Where a robot's body shell meets its base ring, a knock could push the shell's foot inward and open a step in the seam. Small tabs inside the ring should back the shell up. There are ten per robot, so 2000 a year.

Measure from the ring's top edge. The ring is ABS, 3 mm thick, with an inner radius of 264 mm. A band lines its inside from 28 mm below the edge downward. The shell is ABS as well. It starts 0.6 mm above the edge, has an inner radius of 263.7 mm, and stands upright to 17.6 mm; above that it slopes inward. It is lowered or slid into place after the tabs, and comes off for service, so it must not be fixed to them.

Take a knock of 50 N on the shell, 9 mm above the edge. No fixing may show outside.

The tab is fixed to the ring and only touches the shell. I mill its side profile from 8 mm ABS sheet: all its shape then lies in one flat outline, and ABS bonds well to the ABS ring without a screw showing. It must not be cut by laser: ABS this thick melts and can catch fire, and its fumes contain hydrogen cyanide.

The lower part is glued to the ring over 23 mm and ends 4 mm above the band. The upper part rises 14 mm behind the shell, still within its upright wall. It is set back by 0.5 mm, because the shell's inner face lies 0.3 mm further in than the ring's. That leaves 0.2 mm, so the shell slides past but can't be pushed in far. From 9 mm up, the face slopes back by 2.5 mm as a lead-in.

At the ring's edge the tab is 7.5 mm deep and 8 wide. A 50 N knock, 9 mm up, bends it with 450 / 75 = 6 MPa, and loads the glue with under 2 MPa.

The part in CadQuery (millimetres):

```python
"""Skirt tab."""

import cadquery as cq

TAB_T = 8


def make_skirt_tab():
    return (
        cq.Workplane("XZ")
        .polyline([(-8, -24), (0, -24), (0, -1), (-0.5, 0), (-0.5, 9), (-3, 14), (-8, 14)])
        .close()
        .extrude(TAB_T / 2, both=True)
    )


result = make_skirt_tab()
```
